A rope winch on an outdoor cleaning robot has two geared rope pulleys. This shaft carries the upper pulley and its gear.

- Along the axis, from the outer face of the first bearing, leaving out 0.3 mm of end play: bearing 0 to 12 mm, spacer ring to 13, pulley to 55, gear to 67, spacer ring to 68, second bearing to 80.
- Bearings are 20 × 42 × 12 mm. The spacer rings have a 20.3 mm bore.
- Pulley and gear have 22 mm H7 bores, with keyways 6 mm wide and 2.8 mm deep.
- The gear passes up to 34 N m to the pulley.
- The rope pulls across the shaft with up to 4.4 kN.
- A second winch leaves 3 mm free beyond the first bearing.
- Rain and detergent reach it. The robot is carried by hand, so mass counts.
- 100 a year.

The load is mostly bending. With 68 mm between bearing centres, 4.4 kN gives at most 4,400 × 68 / 4 = 75 N m. At the keyed section that is about 100 MPa, which stainless 303 carries. It also stands the wet without plating and turns well.

The body is 21.98 mm, a sliding fit in both hubs, and 54 mm long to match them. Each end steps down to a ground 20.01 mm seat, 13 mm long for one bearing and one spacer ring.

One keyway, 6 mm wide and 50 mm long, runs under both hubs. A single key therefore takes the torque from gear to pulley, and the shaft itself is hardly twisted.

A 10 mm bore, drilled from both ends, removes about 50 g and leaves 2.5 mm under the keyway.

The model, in FreeCAD:

```python
"""Upper shaft."""

import FreeCAD as App
import Part
from FreeCAD import Vector

LEAD_IN = 0.5
SHEAVE_WIDTH = 42
GEAR_WIDTH = 12
WINCH_BEARING = (20, 42, 12)  # 6004-2RS, with C3 clearance for its press fits
RING_T = 1
HUB_BORE = 22
SHAFT_D = 21.98
SEAT_D = 20.01
SEAT_LENGTH = WINCH_BEARING[2] + RING_T
SHAFT_LENGTH = 2 * SEAT_LENGTH + SHEAVE_WIDTH + GEAR_WIDTH
SHAFT_BORE = 10
KEY = 6
KEY_LENGTH = 50
KEY_DEPTH = 3.5
BODY_KEY_Z = SHAFT_LENGTH / 2


def stepped(steps, start=0, lead=LEAD_IN):
    """The half section of a turned piece from its steps (diameter, length), with a lead-in at each end."""
    points, z = [], start
    for diameter, length in steps:
        points += [(diameter / 2, z), (diameter / 2, z + length)]
        z += length
    first, last = points[0][0], points[-1][0]
    outside = [(first - lead, start), (first, start + lead), *points[1:-1], (last, z - lead), (last - lead, z)]
    inside = [(0, z), (0, start)]
    corners = [Vector(x, 0, height) for x, height in outside + inside]
    return Part.Face(Part.makePolygon(corners + corners[:1]))


SHAFT_STEPS = [(SEAT_D, SEAT_LENGTH), (SHAFT_D, SHEAVE_WIDTH + GEAR_WIDTH), (SEAT_D, SEAT_LENGTH)]


def key_outline(floor, z):
    r = KEY / 2
    low, high = z - KEY_LENGTH / 2, z + KEY_LENGTH / 2
    a, b = Vector(floor, -r, low + r), Vector(floor, r, low + r)
    c, d = Vector(floor, r, high - r), Vector(floor, -r, high - r)
    edges = [
        Part.Arc(a, Vector(floor, 0, low), b).toShape(),
        Part.LineSegment(b, c).toShape(),
        Part.Arc(c, Vector(floor, 0, high), d).toShape(),
        Part.LineSegment(d, a).toShape(),
    ]
    return Part.Face(Part.Wire(edges))


BODY_KEY_FLOOR = HUB_BORE / 2 - KEY_DEPTH

shaft = stepped(SHAFT_STEPS).revolve(Vector(0, 0, 0), Vector(0, 0, 1), 360)
shaft = shaft.cut(Part.makeCylinder(SHAFT_BORE / 2, SHAFT_LENGTH + 2, Vector(0, 0, -1)))
shaft = shaft.cut(key_outline(BODY_KEY_FLOOR, BODY_KEY_Z).extrude(Vector(KEY, 0, 0)))

result = shaft
Part.show(result)
```
